A thin steel cover closes the side housing of a roller conveyor, and it needs firm points to be screwed to. Each point stands out from a 4 mm steel frame plate, square to it. The cover's inner face lies 104.5 mm from the plate's face, and an M6 x 10 button screw comes in through the 1.5 mm cover and a 1.6 mm washer. Mechanics take the cover off for every chain or roller job.

If somebody leans on the housing, one point may get 300 N sideways at its outer end. Cables and switches are packed between the points, so they should be slim, no more than 20 mm across. With seven on a machine, 700 are needed yearly.

A plain round bar is enough: sawn to 104.5 mm, welded to the frame by one end and tapped M6 in the other. It needs no bending, and being round it can be welded on turned any way.

The sideways push sets the diameter. At the weld, 300 N x 104.5 mm = 31 Nm, and with 14 mm bar the stress is 31,400 / (π x 14³ / 32) = 117 MPa, half the yield of S235. That diameter also leaves 4 mm of steel round the thread and stays well within the 20 mm allowed.

The screw reaches 10 - 1.5 - 1.6 = 6.9 mm into the post, more than its own diameter, so the thread stands repeated use. The hole is 14 mm deep, so the screw never bottoms before it clamps the cover. The thread is masked when the welded frame is powder coated.

The part in build123d (millimetres):

```python
"""Panel post."""

from build123d import *

PLATE = 4
BOX_Y = (550, 660)
HOOD_T = 1.5
PANEL_IN = BOX_Y[1] - HOOD_T
PANEL_POST = (14, PANEL_IN - BOX_Y[0] - PLATE, 6)
CUT = Mode.SUBTRACT


def plane(axis, level):
    """Sketch plane square to an axis; its coordinates are (y, z), (x, z) or (x, y)."""
    return {"X": Plane.YZ.offset(level), "Y": Plane.XZ.offset(-level), "Z": Plane.XY.offset(level)}[axis]


def rounds(diameter, axis, reach, at=((0, 0),), mode=Mode.ADD):
    with Locations(*[plane(axis, sum(reach) / 2).location * Pos(*spot) for spot in at]):
        Cylinder(diameter / 2, abs(reach[1] - reach[0]), mode=mode)


def holes(diameter, axis, reach, at=((0, 0),)):
    rounds(diameter, axis, reach, at, CUT)


def post(diameter, length, thread):
    """Round bar, welded on by one end and tapped in the other."""
    with BuildPart() as bar:
        rounds(diameter, "Z", (0, length))
        holes(thread, "Z", (length - 2 * thread - 2, length))
    return bar.part


result = post(*PANEL_POST)
```
